Owners take the top half of their mower's handle off for storage, with bare hands. Four knobs hold it on, and they are what I need from you.

Each knob runs on an M6 bolt and bears on a steel washer, 12 mm across and 1.6 mm thick. The bolt's end stands 11.9 mm above the washer when tight. Two knobs sit side by side on each leg, 66 mm apart, and fingers must get between them.

A hard push on the handle can pull on one bolt with about 270 N. The clamp must not slacken as the knob ages in sun and damp. No sharp bolt end should be within reach. That makes 120,000 a year.

Fingers need a lever and the bolt needs a metal thread, so this is a PA6 knob moulded round a grooved M6 hexagon insert. The insert is 9 mm long and reaches the foot of the knob. It bears on the washer itself, so the clamp's load passes through metal only and creep in the nylon cannot slacken it. The groove keeps it from pulling out.

The wings span 36 mm, which leaves 30 mm to the next knob when they point at each other. They start 6 mm above the washer and are 9 mm thick. I core them from the top to walls of about 2 mm, close to the wall round the insert, so they cool evenly without sinks. The knob is 20 mm high, and a well above the insert hides the last 3 mm of the bolt. One degree of draft releases it.

CAD program (FreeCAD, mm):

```python
"""Wing knob."""

import math

import FreeCAD as App
import Part
from FreeCAD import Vector

KNOB_D = 16
KNOB_H = 20
KNOB_SPAN = 36
WING_T = 9
INSERT_L = 9
SLOPE = math.tan(math.radians(1))


def knob_insert():
    z = INSERT_L / 2 - 1
    groove = Part.makeCylinder(14 / 2, 2, Vector(0, 0, z)).cut(
        Part.makeCylinder(8.6 / 2, 2, Vector(0, 0, z))
    )
    radius = 10 / math.cos(math.radians(30)) / 2
    points = [
        Vector(
            radius * math.cos(math.radians(60 * i)),
            radius * math.sin(math.radians(60 * i)),
            0,
        )
        for i in range(6)
    ]
    hexagon = Part.Face(Part.makePolygon(points + points[:1]))
    return hexagon.extrude(Vector(0, 0, INSERT_L)).cut(groove)


def tapered_block(x, length, width, radius, height):
    """Block with rounded corners, centred on x, narrowing down from the top face."""
    z = KNOB_H - height
    low = radius - height * SLOPE
    dx = length / 2 - radius
    dy = width / 2 - radius

    points = [
        Vector(x - dx - low, -dy, z),
        Vector(x + dx + low, -dy, z),
        Vector(x + dx + radius, -dy, KNOB_H),
        Vector(x - dx - radius, -dy, KNOB_H),
    ]
    along = Part.Face(Part.makePolygon(points + points[:1])).extrude(Vector(0, 2 * dy, 0))

    points = [
        Vector(x - dx, -dy - low, z),
        Vector(x - dx, dy + low, z),
        Vector(x - dx, dy + radius, KNOB_H),
        Vector(x - dx, -dy - radius, KNOB_H),
    ]
    across = Part.Face(Part.makePolygon(points + points[:1])).extrude(Vector(2 * dx, 0, 0))

    corners = []
    for sx, sy, angle in ((1, 1, 0), (-1, 1, 90), (-1, -1, 180), (1, -1, 270)):
        center = Vector(x + sx * dx, sy * dy, z)
        corner = Part.makeCone(low, radius, height, center, Vector(0, 0, 1), 90)
        corner.rotate(center, Vector(0, 0, 1), angle)
        corners.append(corner)

    return along.multiFuse([across] + corners).removeSplitter()


span = KNOB_SPAN

wings = tapered_block(0, span, WING_T, 3, 14)

body = Part.makeCone(KNOB_D / 2 - KNOB_H * SLOPE, KNOB_D / 2, KNOB_H)
knob = body.fuse(wings).removeSplitter()

# where the wings meet the round body
joint = App.BoundBox(-KNOB_D / 2, -5, 5, KNOB_D / 2, 5, KNOB_H - 1)
knob = knob.makeFillet(1, [e for e in knob.Edges if joint.isInside(e.CenterOfMass)])

# cored wings
cores = [
    tapered_block(x, span / 2 - 10, WING_T - 4.4, 1.2, 11.5)
    for x in (-(span / 2 + 6) / 2, (span / 2 + 6) / 2)
]

bore = Part.makeCone(4.8, 4.8 + KNOB_H * SLOPE, KNOB_H, Vector(0, 0, INSERT_L))

# the insert reaches the foot, so that the clamp's load passes through metal only
result = knob.cut(cores[0]).cut(cores[1]).cut(bore).cut(knob_insert()).removeSplitter()
Part.show(result)
```
